The sundial's base is a 2 mm brass plate, too thin to hold the thread of a levelling screw well. This part gives each screw its thread. The plate has a reamed 7.0 mm hole for it, and the screw is M5 x 0.8 with a 12 mm knob above the plate. The screw's toe stands on the table, so the load pushes the plate down onto your part: about 12 N at worst, weight and a pressing finger together. The knob should not scrape the plate's finish when screwed right down. Stay within 5 mm below the plate and 1 mm above it. Dry use. There are three to a sundial, 4,500 a year.

Two millimetres of plate would hold 2.5 turns of M5 x 0.8. This bush is 6.3 mm long and holds nearly eight, so the screw rocks less.

It goes in from below. An 8 mm collar, 3.8 high, forms a shoulder under the plate, and the load drives that shoulder home instead of pushing the bush out. The knurled spigot is 7.08 mm across for a press fit in the 7.0 hole, which also stops it turning with the screw. At 2.5 long it stands 0.5 proud of the plate, and the knob lands on it, clear of the finish.

Free-cutting C360 brass bar suits it: at 4,500 a year each is turned, knurled, tapped and parted off in one chucking. Chamfers of 0.3 at both ends lead the spigot in and take off the sharp rim.

The part in CadQuery (millimetres):

```python
"""Leg bush."""

import cadquery as cq

TIGHT = 0.08
EDGE = 0.3  # chamfer of turned pieces
BASE_T = 2
LEG_D = 5
BUSH_D, BUSH_H = 8, 3.8
BUSH_SEAT, BUSH_LIP = 7, 0.5  # knurled spigot

result = (
    cq.Workplane("XY")
    .circle(BUSH_D / 2)
    .extrude(-BUSH_H)
    .faces(">Z")
    .workplane()
    .circle((BUSH_SEAT + TIGHT) / 2)
    .extrude(BASE_T + BUSH_LIP)
    .faces("<Z or >Z")
    .edges()
    .chamfer(EDGE)
    .faces(">Z")
    .workplane()
    .hole(LEG_D)
)
```
